Design the moving piece of a relief valve that opens at 700 bar. It shuts a 2 mm hole in a steel disc of about 30 HRC; the disc's rear face is the datum, and oil comes from the front.

Directly behind the disc, from 0 to 5 mm, is a clamping screw with a hexagon hole 5 mm across flats. The piece must pass through it and leave the oil a way out. Behind that the bore is 11 mm. A spring, 6.5 mm inside and 10.5 mm outside, pushes the piece forwards. It is 16.5 mm long when set, with its rear end at 23 mm.

The piece lifts by up to 1 mm. It has to seal metal on metal, as it holds a lifted load, and will be pressed and lapped into its seat by hand. 600 a year, in clean mineral oil.

At 700 bar the 2 mm hole gives 3.14 mm² × 70 MPa = 220 N, which the spring balances.

The piece must be harder than its seat, because it forms the seat when pressed in. I take tool steel O1, turned, hardened and ground. A 60° cone touches the hole's edge on a 2 mm circle. Its point enters the hole by 1.2 mm and is blunted to 0.6 mm.

Behind the cone a 4 mm stem passes the hexagon hole with 0.5 mm a side, which is the oil's way out. The flange lies from 5.5 to 6.5 mm, so it stands 0.5 mm clear of the clamping screw and the cone alone takes the spring's force. It is 10 mm in diameter, to carry the spring and still leave oil room in the 11 mm bore. The stem runs on to 13 mm, inside the spring.

CAD program (CadQuery, mm):

```python
"""Overload cone."""

from math import radians, tan
import cadquery as cq

OVERLOAD_D = 2
CONE_TIP, CONE_FLANGE, CONE_L, CONE_STEM_D, CONE_D = 0.6, (5.5, 6.5), 13, 4, 10  # 60 degree overload cone, from its line of contact
CONE_OUT = [((d - OVERLOAD_D) / 2 / tan(radians(30)), d / 2) for d in (CONE_TIP, CONE_STEM_D)]
CONE_OUT += [(CONE_FLANGE[0], CONE_STEM_D / 2), *((x, CONE_D / 2) for x in CONE_FLANGE), (CONE_FLANGE[1], CONE_STEM_D / 2), (CONE_L, CONE_STEM_D / 2)]

cone = (
    cq.Workplane("XY")
    .polyline([(CONE_OUT[0][0], 0), *CONE_OUT, (CONE_L, 0)])
    .close()
    .revolve(360, (0, 0, 0), (1, 0, 0))
)

result = cone
```
